This is the right control surface of a drone's swept wing: it continues the wing's section behind a hinge line 603 mm long that lies in the upper skin, and it is 86 mm deep at the inner end and 65 mm at the outer, where the section at the hinge is about 20 and 15 mm thick. It swings 25° up and down on a 19 mm hinge tape, and the wing's edge stands 0.8 mm ahead of the hinge line. A horn with a foot 14 mm wide is fixed 49 mm from the inner end by a screw of 2.9 mm, 30 mm behind the hinge, and brings in about 7 N from a pushrod; a 3 mm carbon tube, 527 mm long, stiffens the surface, and 300 are built each year.

The surface must be light and keep its section, and the air load is small. I mould it in foam and leave it solid, because at 15 to 20 mm thick there is little to gain from hollowing it.

With the hinge at the top, the lower front edge swings forward as the surface goes down. The front face is therefore bevelled by 40°, so that it clears the wing's edge through the 25° of travel. A recess 0.8 mm deep takes the rear half of the tape below the skin.

The horn needs a flat seat on a curved underside, so a pocket 15 mm wide is sunk to a level floor. A second flat above takes a backing plate, and a 3.4 mm hole joins them, so that the screw clamps the foam between two faces. The pocket alone would run out into the skin 5 mm behind the screw, while the horn's foot goes on to 9 mm: its last 4 mm would stand up to 0.9 mm clear. A moulded pad 14 mm wide therefore carries the floor on to the foot's end.

A groove open to the underside takes the carbon tube, which resists bending away from the single horn.

Against twist the tube does little. The tape holds the surface's front edge, so the air load twists the 554 mm beyond the horn. The 7 N act on a lever of about 31 mm, which makes 0.2 N m. With a shear modulus near 4 MPa for the foam, foam and tube alone have a twisting stiffness of only about 0.16 N m² at the horn and 0.08 N m² at the outer end, which would lag by some 20° of its 25°. I therefore give the surface a skin of 50 g/m² glass cloth, bonded with epoxy right round the section, with its fibres at 45° to the hinge. It is laid once the tube is in and before horn and tape go on, and is pressed into the horn's pocket, so that it stays closed there.

The skin is about 0.05 mm thick and adds some 10 g. With a shear modulus near 7 GPa, round a mean section of 620 mm² and 155 mm girth, its twisting stiffness is 4 × 620² × 7000 × 0.05 / 155 = 3.5 million N mm², or 3.5 N m². The air load is spread along the span, so about half the torque counts: 0.2 × 0.554 / (2 × 3.5) = 0.016 rad. The outer end lags by about 1°.

The part in build123d (millimetres):

```python
"""Right elevon."""

import functools
import math
from build123d import *

WING_ROOT = (411.5, 380, 134, 714, 136, 26, 12)
WING_TIP = (1100, 765, 91, 941, 92, 13, 6)
WING_CREST, WING_EDGE = 0.27, 1.6
WING_BELLY = (0.35, 0.55)
HINGE_ENDS = ((668, 532), (875, 1097))
HINGE_GAP = 1.6
ELEVON_BEVEL = 40
TAPE_W = 19
TAPE_SINK = 0.8
HORN_ALONG, HORN_SCREW_X = 49, 30
HORN_SEAT = -11.5
GLUE = 0.1
ELEVON_ROD_D, ELEVON_ROD_ENDS = 3, ((709, 592), (893, 1085))
M3_HOLE = 3.4
UP = (Align.CENTER, Align.CENTER, Align.MIN)
CUT, KEEP = Mode.SUBTRACT, Mode.INTERSECT
STATIONS = [(1 - math.cos(0.8 * math.pi * k / 13)) / (1 - math.cos(0.8 * math.pi)) for k in range(14)]


def block(xs, ys, zs, mode=Mode.ADD, at=Location()):
    """A box between the given limits, in the frame at."""
    with Locations(at * Pos(sum(xs) / 2, sum(ys) / 2, sum(zs) / 2)):
        return Box(*(abs(b - a) for a, b in (xs, ys, zs)), mode=mode)


def about(middle, size):
    return middle - size / 2, middle + size / 2


def rod(d, a, b, mode=Mode.ADD):
    """A cylinder from point a to point b."""
    way = Vector(b) - Vector(a)
    with Locations(Plane(a, z_dir=way)):
        return Cylinder(d / 2, way.length, align=UP, mode=mode)


def point(place, x=0, y=0, z=0):
    return (place * Pos(x, y, z)).position


def swell(t, crest, fullness=0.5):
    """An airfoil's side at t of its chord: 1 at the crest."""
    return (t / crest) ** fullness * (max(1 - t, 0) / (1 - crest)) ** (fullness * (1 - crest) / crest)


def airfoil(upper, lower):
    """A face from two rows of points that run aft from the leading edge."""
    points = [Vector(p) for p in (*upper[::-1], *lower[1:])]
    return Face(Wire([Edge.make_spline(points, parameters=list(range(len(points)))), Edge.make_line(points[-1], points[0])]))


def wing_rib(y):
    share = (y - WING_ROOT[0]) / (WING_TIP[0] - WING_ROOT[0])
    return [a + (b - a) * share for a, b in zip(WING_ROOT, WING_TIP)]


def wing_skin_at(x, y):
    """The points of the upper and the lower skin above a place in plan."""
    _, lead, lead_z, trail, trail_z, high, deep = wing_rib(y)
    t = max((x - lead) / (trail - lead), 0)
    z = lead_z + (trail_z - lead_z) * t
    return Vector(x, y, z + high * swell(t, WING_CREST) + WING_EDGE * t), Vector(x, y, z - deep * swell(t, *WING_BELLY) - WING_EDGE * t)


def wing_section(y, proud=0):
    _, lead, _, trail, *_ = wing_rib(y)
    upper, lower = zip(*(wing_skin_at(lead + (trail - lead) * t, y) for t in STATIONS))
    grown = lambda row, up: [p + Vector(proud * (t - (1 - t) ** 12), 0, up * proud * min(1, 6 * math.sqrt(t))) for p, t in zip(row, STATIONS)]
    return airfoil(grown(upper, 1), grown(lower, -1))


@functools.cache
def wing_skin():
    with BuildPart() as skin:
        loft([wing_section(WING_ROOT[0]), wing_section(WING_TIP[0])], ruled=True)
    return skin.part


def hinge_frame():
    """On the right elevon's hinge line, at the horn: x aft along the skin, y along the hinge."""
    inner, outer = (wing_skin_at(*end)[0] for end in HINGE_ENDS)
    along, middle = (outer - inner).normalized(), (inner + outer) / 2
    aft = wing_skin_at(middle.X + 9, middle.Y)[0] - wing_skin_at(middle.X - 9, middle.Y)[0]
    up = aft.cross(along).normalized()
    return Location(Plane(inner + along * HORN_ALONG - up * TAPE_SINK, along.cross(up), up)), (outer - inner).length


def lying(a, b):
    """A frame at a whose x runs to b and whose y is level."""
    x = (b - a).normalized()
    return Location(Plane(a, x, x.cross(Vector(0, 0, 1).cross(x))))


HINGE, HINGE_L = hinge_frame()
TAPE_Y = (6 - HORN_ALONG, HINGE_L - HORN_ALONG - 6)
ELEVON_ROD_A, ELEVON_ROD_B = (wing_skin_at(*end)[1] + Vector(0, 0, ELEVON_ROD_D / 2 + 0.8) for end in ELEVON_ROD_ENDS)


def groove(d, a, b, mode=Mode.ADD, past=1):
    """A round-bottomed groove for a tube from a to b, open to the underside."""
    along, place = (b - a).length, lying(a, b)
    with BuildSketch(Plane(place * Pos(X=-past) * Rot(Y=90))) as section:
        with Locations((17, 0)):
            SlotCenterToCenter(34, d + 2 * GLUE)
    extrude(section.sketch, along + 2 * past, mode=mode)


def hinge_x(y):
    a, b = point(HINGE), point(HINGE, y=HINGE_L)
    return a.X + (b.X - a.X) * (y - a.Y) / (b.Y - a.Y)


def aft_of_hinge(gap, ys):
    """The plan of all that lies behind the hinge line."""
    return Face(Wire.make_polygon([(hinge_x(ys[0]) + gap, ys[0], 50), (1100, ys[0], 50), (1100, ys[1], 50), (hinge_x(ys[1]) + gap, ys[1], 50)]))


def tape_recess():
    block(about(0, TAPE_W + 1), (TAPE_Y[0] - 1, TAPE_Y[1] + 1), (0, 6), CUT, HINGE)


@functools.cache
def make_right_elevon():
    """Drawn where it sits in the aircraft, level with the wing: x runs aft from the nose, y to the right from the middle plane, z up from the ground."""
    with BuildPart() as elevon:
        add(wing_skin())
        extrude(aft_of_hinge(HINGE_GAP / 2, (HINGE_ENDS[0][1], HINGE_ENDS[1][1])), 150, mode=KEEP)
        with BuildSketch(Plane(HINGE * Pos(Y=HINGE_L + 50) * Rot(X=90))):
            Polygon((-5, -2), (0.8, -2), (0.8 + 30 * math.tan(math.radians(ELEVON_BEVEL)), -32), (-5, -32), align=None)
        extrude(amount=HINGE_L + 200, mode=CUT)
        tape_recess()
        block((HORN_SCREW_X, HORN_SCREW_X + 9), about(0, 14), about(HORN_SEAT, 6), at=HINGE)  # a pad for the rear of the horn's foot; the pocket trims it level
        block((5, HORN_SCREW_X + 9.5), about(0, 15), (-30, HORN_SEAT), CUT, HINGE)
        block(about(HORN_SCREW_X, 17), about(0, 15), (0, 6), CUT, HINGE)
        rod(M3_HOLE, point(HINGE, HORN_SCREW_X, 0, 5), point(HINGE, HORN_SCREW_X, 0, -20), CUT)
        groove(ELEVON_ROD_D, ELEVON_ROD_A, ELEVON_ROD_B, CUT)  # once the tube is in, glass cloth of 50 g/m2 is bonded right round, at 45 degrees to the hinge
    return elevon.part


result = make_right_elevon()
```
